When a table's spare leaf is pushed back into its storage place, a hard shove could drive it into the table's lock, 314 mm beyond its proper position. Something must stop it first.

The place for it is the top face of a cross bearer, 60 mm wide, between two leaf rests whose inner faces are 210 mm apart. Take the bearer's top face and centre line as datum. The leaf's underside is 22 mm up. Beneath it hangs a foot, 50 mm wide and reaching down to 14 mm, with an 8 mm peg through it that reaches down to 2 mm. With the leaf stowed, the foot's near face is 181 mm from the centre line, and it moves toward the bearer.

Allow for a 200 N push. The bearer is oak, with its grain along its length. We build 300 tables a year, with one stop in each.

The stop has to catch the foot without touching the leaf. At 18 mm high it overlaps the foot by 4 mm, and the peg behind it by 16 mm, and it stays 4 mm below the leaf. The foot and peg at the leaf's other end have to be lifted over it.

It is 20 mm wide and sits on the bearer's centre line, so the foot meets it after 171 mm. The leaf is then still 143 mm from the lock.

The length is 210 mm, the full space between the rests, so they locate it along the bearer. It also gives plenty of glue area: with the edges rounded to 1.5 mm, the flat underneath is 17 x 210 mm, and 200 N puts less than 0.1 N/mm² of shear on it. The foot pushes about 16 mm above the glue, so it also tries to tip the strip: 200 x 16 = 3200 Nmm, over 210 x 17²/6 = 10,115 mm³, pulls at the near edge with about 0.3 N/mm². Glued oak holds several N/mm² across the grain, so no screws are needed.

Oak with the grain along the strip moves with the bearer, so the glue line isn't strained. The piece is sawn from moulded strip and left bare for the glue.

The model, in CadQuery:

```python
"""Leaf stop."""

import cadquery as cq

HEIGHT = 750
PANEL_T = 20
GAP = 8  # between top and frame
TOP_Z = HEIGHT - PANEL_T
FRAME_Z = TOP_Z - GAP
LEAF_Z = 680
FELT_T = 2
APRON_H = 80
APRON_R = 1.5
BEARER_T = 16
BEARER_Z = FRAME_Z - APRON_H + BEARER_T / 2
REST_W = 40
REST_Y = (-125, 125)
REST_H = LEAF_Z - FELT_T - BEARER_Z - BEARER_T / 2
STOP_W, STOP_L, STOP_H = 20, REST_Y[1] - REST_Y[0] - REST_W, REST_H - 2  # between the rests; the peg feet meet it

stop = (
    cq.Workplane("XY")
    .box(STOP_W, STOP_L, STOP_H, centered=(True, True, False))
    .edges("|Y")
    .fillet(APRON_R)
)

result = stop
```
